This body joins motor, valve and cylinder of a helium cold head. Origin: where motor and cylinder axes cross; X points to the valve, Z up; mm.

- Cylinder collar: Z −62.5; four M10 at X ±26.5, Y ±46.
- Rod guide: plug 30×22; M5 on 60 at 45, 135, 225, 300°; gas hole at X 35.5.
- Yoke: 58 wide, sweeps Z −32.5 to 30.5, boss −39.5; guide shoes reach X ±7, Y ±33.5; M8 side screws along Y, heads 12.
- Bearing carrier: flange 111×6, front X −39; nose 63, to X −9; breather holes at Z ±48; M5 on 69.6 square.
- Motor can: X −47.5; M6 at (±55.5, ±36.5), (±36.5, ±55.5); O-ring 116×2.
- Valve: bearing 55×10 from X 9.5; cover at X 47.5, O-ringed spigots 62 and 55, four M6 on 72 at 20° to Y.
- Return stub: Y −44, Z 23; three M4 on 26 at 60°.
- Relief valve: G1/8, Z −52.5, venting the cylinder.
- Top: six M3×5 screws, heads sunk, at X ±18.5, Y ±20 and at X 0, Y ±49.5.
- 25 bar, no yield at 1.5 times; at most 5 kg; 300 yearly.

Everything in the drive meets here, so one block keeps the axes true to each other. I mill it from 6061 billet. It holds about 0.85 litre of metal: 2.3 kg in aluminium, but 6.7 kg in steel, over the limit.

The crankcase is a pocket 68 mm wide and 66.5 mm high, open to the motor side, with 10 mm corners for the cutter. Its roof is 14 mm thick. As a clamped strip at proof pressure it sees 0.5 × 3.75 × 68² / 14² = 44 MPa. Six small M3 holes in the top leave only 3.5 mm in places, so a proof test must confirm it.

The valve bore steps from 62 to 55 mm beyond the gas hole, so the inner O-ring never rubs over that hole's edge. Every bore that an O-ring slides into has a lead-in.

Gas runs in straight 8 mm drillings. The relief port opens into the one that leads to the cylinder, so gas trapped in the cylinder can always reach it. The return passage slants, and a spot face square to it starts the drill.

The model, in CadQuery:

```python
"""Housing. Its outer edges are broken as it is milled."""

from math import cos, radians, sin, tan
import cadquery as cq

PITCH = {3: 0.5, 4: 0.7, 5: 0.8, 6: 1, 8: 1.25, 10: 1.5}
CORE = {3: 2.5, 4: 3.3, 5: 4.2, 6: 5, 8: 6.8, 10: 8.5}
CLEAR = {3: 3.4, 4: 4.5, 5: 5.5, 6: 6.6, 10: 11}
TAP_DEPTH = {3: 6, 4: 8.5, 5: 11.5, 6: 14.5, 8: 7.5, 10: 15}
SHORT_TAP = 9.5
LEAD_IN = 1
GLAND_W = 2.7
GLAND_FACE = 1.5
HALF_X, HALF = 47.5, 62.5
SLOPE_DROP, FOOT_D, FOOT_H = 21, 151, 21
TRAY_L, TRAY_W, TRAY_Z = 113, 48, 46
TRAY_SCREWS = [(x, y) for x in (-18.5, 18.5) for y in (-20, 20)] + [(0, -49.5), (0, 49.5)]
TRAY_SINK_D, TRAY_SINK = 6.5, 3.5
BOLTS = [(x, y) for x in (-26.5, 26.5) for y in (-46, 46)]
BOLT_SINK_D, BOLT_Z = 21, 43.5
SPARE_X, SPARE_Z = -40.5, 52  # a short blind M8 in each side, left empty
CASE_X, CASE_W, CASE_TOP, CASE_FLOOR, CASE_R = 7.5, 68, 32, -34.5, 10  # crankcase
PLUG_BORE = HALF + CASE_FLOOR + 1
BREATHER_W, BREATHER_H, BREATHER_R = 6, 3, 48  # lets helium into the motor can
VALVE_BORE, STEP_X, SHOULDER_D, SHOULDER_X = 62, 29.5, 50, 9.5  # the bore steps down beyond the gas hole, so no O-ring rubs over an edge
GAS_X, GAS_D = 35.5, 8  # passage from the valve to the warm space
RETURN_AT = (-44, 23)
RETURN_END = (-1, -14, 32)  # slanted passage from the crankcase
SPOT_D, SPOT_H = 10, 3.5  # spot face square to that passage, inside the stub's O-ring
RELIEF_Z = -52.5
RELIEF_THREAD = 9.73
RELIEF_CORE = 8.8
RELIEF_TAP = 9
RELIEF_GLAND_D, RELIEF_GLAND_H = 13.6, 1.15
CAN_SCREWS = [(a * u, b * v) for u, v in ((55.5, 36.5), (36.5, 55.5)) for a in (-1, 1) for b in (-1, 1)]
CAN_GLAND_D = 120
MOTOR_X = -45
MOTOR_SCREWS = [(y, z) for y in (-34.8, 34.8) for z in (-34.8, 34.8)]  # NEMA 34
CARRIER_D = 111
CARRIER_T = 6
CARRIER_SINK = HALF_X + MOTOR_X + CARRIER_T
SIDE_HEAD_D = 12
SIDE_HEAD_L = 8
TAKE_UP = 1
PLUG_D = 30
GUIDE_PCD = 60
BEARING_OD = 55
PORT_R = 11
COVER_PCD = 72
COVER_ANGLE = 20
STUB_PCD = 26
RETURN_ANGLE = 60


def polar(r, angle, centre=(0, 0)):
    return centre[0] + r * cos(radians(angle)), centre[1] + r * sin(radians(angle))


def circle_of(count, pcd, start=0, centre=(0, 0)):
    return [polar(pcd / 2, start + 360 * k / count, centre) for k in range(count)]


GUIDE_SCREWS = [polar(GUIDE_PCD / 2, angle) for angle in (45, 135, 225, 300)]  # uneven, so the guide fits only with its gas hole in line
COVER_SCREWS = circle_of(4, COVER_PCD, COVER_ANGLE)
RETURN_SCREWS = circle_of(3, STUB_PCD, RETURN_ANGLE, RETURN_AT)
SIDE_VIEW = [(-HALF_X, -HALF), (HALF_X, -HALF), (HALF_X, HALF - SLOPE_DROP), (-HALF_X, HALF)]
RETURN_WAY = cq.Vector(RETURN_END) - cq.Vector(HALF_X, *RETURN_AT)


def tapped(wp, m, depth=None):
    """Blind threads at the present locations, drilled two pitches deeper."""
    depth = depth or TAP_DEPTH[m]
    return wp.cboreHole(CORE[m], m, depth, depth + 2 * PITCH[m])


def led_in(wp, d, depth):
    """A bore with a lead-in for an O-ring."""
    return wp.cskHole(d, d + 2 * LEAD_IN * tan(radians(30)), 60, depth)


def drilled(body, d, start, way, depth):
    return body.cut(cq.Solid.makeCylinder(d / 2, depth, cq.Vector(start), cq.Vector(way)))


def level(z):
    return cq.Workplane("XY", origin=(0, 0, z))


motor_face = cq.Workplane(cq.Plane((-HALF_X, 0, 0), (0, -1, 0), (-1, 0, 0)))
carrier_seat = cq.Workplane(cq.Plane((-HALF_X + CARRIER_SINK, 0, 0), (0, -1, 0), (-1, 0, 0)))
valve_face = cq.Workplane("YZ", origin=(HALF_X, 0, 0))
bearing_step = cq.Workplane("YZ", origin=(STEP_X, 0, 0))
underside = cq.Workplane(cq.Plane((0, 0, -HALF), (1, 0, 0), (0, 0, -1)))

housing = cq.Workplane("XZ").polyline(SIDE_VIEW).close().extrude(HALF, both=True)
# the lower corners are cut back to stand on the collar
housing = housing.copyWorkplane(level(-HALF)).circle(FOOT_D).circle(FOOT_D / 2).cutBlind(FOOT_H)

# Top
housing = (
    housing.copyWorkplane(level(TRAY_Z))
    .slot2D(TRAY_L, TRAY_W, 90)
    .cutBlind(HALF)
    .copyWorkplane(level(BOLT_Z))
    .pushPoints(BOLTS)
    .circle(BOLT_SINK_D / 2)
    .cutBlind(HALF)
    .copyWorkplane(level(BOLT_Z))
    .pushPoints(BOLTS)
    .hole(CLEAR[10], 2 * HALF)
    .copyWorkplane(level(TRAY_Z - TRAY_SINK))
    .pushPoints(TRAY_SCREWS)
    .circle(TRAY_SINK_D / 2)
    .cutBlind(TRAY_SINK)
)
housing = tapped(housing.copyWorkplane(level(TRAY_Z - TRAY_SINK)).pushPoints(TRAY_SCREWS), 3)

# Motor face
crankcase = (
    cq.Workplane("XY")
    .box(HALF_X + CASE_X, CASE_W, CASE_TOP - CASE_FLOOR, centered=(False, True, False))
    .edges("|X")
    .fillet(CASE_R)
    .translate((-HALF_X, 0, CASE_FLOOR))
)
housing = (
    housing.cut(crankcase)
    .copyWorkplane(motor_face)
    .slot2D(2 * BREATHER_R + BREATHER_W, BREATHER_W, 90)
    .cutBlind(-CARRIER_SINK - BREATHER_H)
    .copyWorkplane(motor_face)
    .circle(CAN_GLAND_D / 2)
    .circle(CAN_GLAND_D / 2 - GLAND_W)
    .cutBlind(-GLAND_FACE)
    .copyWorkplane(motor_face)
    .hole(CARRIER_D, CARRIER_SINK)
)
housing = tapped(housing.copyWorkplane(motor_face).pushPoints(CAN_SCREWS), 6, SHORT_TAP)
housing = tapped(housing.copyWorkplane(carrier_seat).pushPoints(MOTOR_SCREWS), 5)

# Valve face
housing = housing.copyWorkplane(valve_face).hole(SHOULDER_D, HALF_X - CASE_X)
housing = led_in(housing.copyWorkplane(valve_face), VALVE_BORE, HALF_X - STEP_X)
housing = tapped(housing.copyWorkplane(valve_face).pushPoints(COVER_SCREWS), 6)
housing = tapped(housing.copyWorkplane(valve_face).pushPoints(RETURN_SCREWS), 4)
housing = (
    housing.copyWorkplane(valve_face)
    .pushPoints([(0, RELIEF_Z)])
    .hole(RELIEF_GLAND_D, RELIEF_GLAND_H)
    .copyWorkplane(valve_face)
    .pushPoints([(0, RELIEF_Z)])
    .cboreHole(RELIEF_CORE, RELIEF_THREAD, RELIEF_TAP, HALF_X - GAS_X)
)
housing = led_in(housing.copyWorkplane(bearing_step), BEARING_OD, STEP_X - SHOULDER_X)
housing = drilled(housing, GAS_D, RETURN_END, -RETURN_WAY, RETURN_WAY.Length + GAS_D)
housing = drilled(
    housing, SPOT_D, cq.Vector(HALF_X, *RETURN_AT) + RETURN_WAY.normalized() * SPOT_H, -RETURN_WAY, SPOT_D
)

# Underside
housing = led_in(housing.copyWorkplane(underside), PLUG_D, PLUG_BORE)
housing = tapped(housing.copyWorkplane(underside).pushPoints([(x, -y) for x, y in GUIDE_SCREWS]), 5, SHORT_TAP)
housing = drilled(housing, GAS_D, (GAS_X, 0, -HALF), (0, 0, 1), HALF - PORT_R)

# Sides
for side in (-1, 1):
    side_face = cq.Workplane(cq.Plane((0, side * HALF, 0), (1, 0, 0), (0, side, 0)))
    spare = cq.Workplane(cq.Plane((SPARE_X, side * HALF, SPARE_Z), (1, 0, 0), (0, side, 0)))
    housing = led_in(housing.copyWorkplane(side_face), SIDE_HEAD_D, SIDE_HEAD_L + TAKE_UP)
    housing = housing.copyWorkplane(side_face).hole(8, HALF - CASE_W / 2 + 1)
    housing = tapped(housing.copyWorkplane(spare), 8)

result = housing
```
